A folding two-blade propeller needs the upper support for its blade pivots. Without it the pins would stand free and bend.

Seen from the rotor's axis, the two pins stand 35 mm out on either side. Each ends in a shoulder with a spigot 9.97 mm across and 2.8 mm high, which your part must locate without play. An M6 screw with an 18 mm washer then clamps it down on the shoulder. In the middle it rests on the hub's block, level with the shoulders, where four M4 screws pass at (±12, ±9). Under it, round each pin, lies a friction ring 29.6 mm across that needs a flat face to rub on.

At 3,400 rpm each blade pulls outward with 4.5 kN, about half of it on this part. Low weight and good balance count. The need is 1,800 a year.

The two pulls are equal and opposite, so the part is simply a tie between two pins: a flat strip with round ends.

It is 3 mm thick. That is 0.2 mm more than the spigots' height, so the washers press on the plate and not on the pins. The width of 34 mm covers the 29.6 mm friction rings.

Half of 4.5 kN is 2.25 kN. A spigot bears over 2.5 mm of its height, below its chamfer, which gives 2,250 / (10 x 2.5) = 90 MPa; beside the hole, 2,250 / (24 x 3) = 31 MPa of tension. Both are modest for 5052-H32, and 12 mm of metal remains beyond each hole.

The outline and the four 4.5 mm screw holes are laser-cut. A laser's edge isn't true enough for pivots that must share the load, so the two 9.96 mm seats are reamed in a jig. That also holds their spacing. A 10 mm seat would leave its 9.97 mm spigot 0.03 mm of play, and a centred pin would have to lean half of that, 0.015 mm, before the seat bore on it. At 9.96 mm the seats are 0.01 mm tight, a light press fit that the M6 screws draw home. The plate is symmetrical about both axes and so balances itself.

CAD program (CadQuery, mm):

```python
"""Hub plate."""

import cadquery as cq

CLEAR = {2: 2.4, 3: 3.4, 4: 4.5, 5: 5.5, 6: 6.6}
PLATE_T = 3
PIVOT_R = 35
HUB_W = 34
HUB_SCREW = (12, 9)
PIVOT_SEAT = 9.96                             # reamed: a light press on the pins' 9.97 spigots


def four(x, y): return [(i * x, j * y) for i in (-1, 1) for j in (-1, 1)]


def both(points): return [(s * x, y) for x, y in points for s in (-1, 1)]


PIVOTS = both([(PIVOT_R, 0)])


def make_hub_plate():
    return (
        cq.Workplane("XY")
        .slot2D(2 * PIVOT_R + HUB_W, HUB_W)
        .extrude(PLATE_T)
        .cut(cq.Workplane("XY").pushPoints(four(*HUB_SCREW)).circle(CLEAR[4] / 2).extrude(PLATE_T))
        .cut(cq.Workplane("XY").pushPoints(PIVOTS).circle(PIVOT_SEAT / 2).extrude(PLATE_T))
    )


result = make_hub_plate()
```
